Near each fork tip of a pallet truck, a roller arm swings on a 20 mm pin. Two of these parts hold the pin's ends inside the fork.

Datum: the pin's axis, x along the fork, z up.
- The fork is a folded steel channel, open below. Its side walls' inner faces are 160 mm apart and end at z = -7, with a notch 34 mm wide up to z = 17 for the pin's ends. The roof's underside is at z = 48, with an inside bend radius of 10 mm.
- The arm's hub turns between the two parts and needs 139 mm. It is 33.7 mm across.
- The pin is pushed along the fork with 22 kN, and with 33 kN under a badly placed load. Two parts share this.
- With the forks down, the floor is at z = -32. At least 10 mm must stay free, and if the fork does touch, these parts must touch before the hub.
- 1,200 a year.

The thrust runs along the fork, so the part should pass it into the side wall over a good length. It is a 10 mm plate of S355, 100 mm long, laser-cut and welded flat against the wall. Two of them leave 140 mm for the hub.

In the worst case each plate bears 16.5 kN, which is 16,500 / (20 x 10) = 83 MPa in the bore. Ahead of and behind the pin there is 40 mm of steel.

The top edge stops at z = 38, just below the channel's inside bend, so the plate lies flat without a notch.

Below the wall the outline tapers to a round nose of 18 mm radius about the pin. That makes it a skid: it stands 1.15 mm lower than the hub and clears the floor by 14 mm. The 20 mm bores are reamed in line after welding, and their mouths are chamfered for the pin.

The model, in build123d:

```python
"""Pivot plate."""

import math
from build123d import *

def sin(a): return math.sin(math.radians(a))


def cos(a): return math.cos(math.radians(a))


def polar(r, a): return r * cos(a), r * sin(a)


LEAD = 0.5  # lead-in chamfer
PLATE_T = 10  # frame plates, lugs and levers
FORK_Z = 200
TINE_H = 60
TINE_T = 5
TINE_R = 10
FORK_LOW = FORK_Z - TINE_H
PIN_D = 20
PIVOT_Z = 147
SKID_R = 18
SKID_L = 100


def belt(*circles):
    """The outline round circles (x, y, r), given anticlockwise; r = 0 is a sharp corner."""
    pairs = list(zip(circles, circles[1:] + circles[:1]))
    normals = [math.degrees(math.atan2(b[1] - a[1], b[0] - a[0]) - math.acos((a[2] - b[2]) / math.dist(a[:2], b[:2]))) for a, b in pairs]
    def rim(c, angle): return Vector(c[0], c[1]) + Vector(*polar(c[2], angle))
    edges = []
    for k, (a, b) in enumerate(pairs):
        if a[2]:
            start, sweep = normals[k - 1], (normals[k] - normals[k - 1]) % 360
            edges.append(Edge.make_three_point_arc(rim(a, start), rim(a, start + sweep / 2), rim(a, start + sweep)))
        edges.append(Edge.make_line(rim(a, normals[k]), rim(b, normals[k])))
    return Face(Wire(edges))


def holes(d, *places):
    """Round holes in the sketch that is being drawn."""
    for place in places:
        add(Face(Wire.make_circle(d / 2)).moved(Pos(*place)), mode=Mode.SUBTRACT)


def rims(piece, diameters):
    return [e for e in piece.edges().filter_by(GeomType.CIRCLE) if e.is_closed and any(abs(2 * e.radius - d) < 0.01 for d in diameters)]


def lead_in(piece, *diameters):
    """Chamfers both mouths of the through bores of these diameters."""
    chamfer(rims(piece, diameters), LEAD)


with BuildPart() as plate:
    with BuildSketch(Plane.XZ):
        top = FORK_Z - TINE_R - TINE_T - PIVOT_Z
        add(belt((0, 0, SKID_R), (SKID_L / 2, FORK_LOW - PIVOT_Z, 0), (SKID_L / 2, top, 0), (-SKID_L / 2, top, 0), (-SKID_L / 2, FORK_LOW - PIVOT_Z, 0)))
        holes(PIN_D, (0, 0))
    extrude(amount=PLATE_T / 2, both=True)
    lead_in(plate, PIN_D)

result = plate.part
```
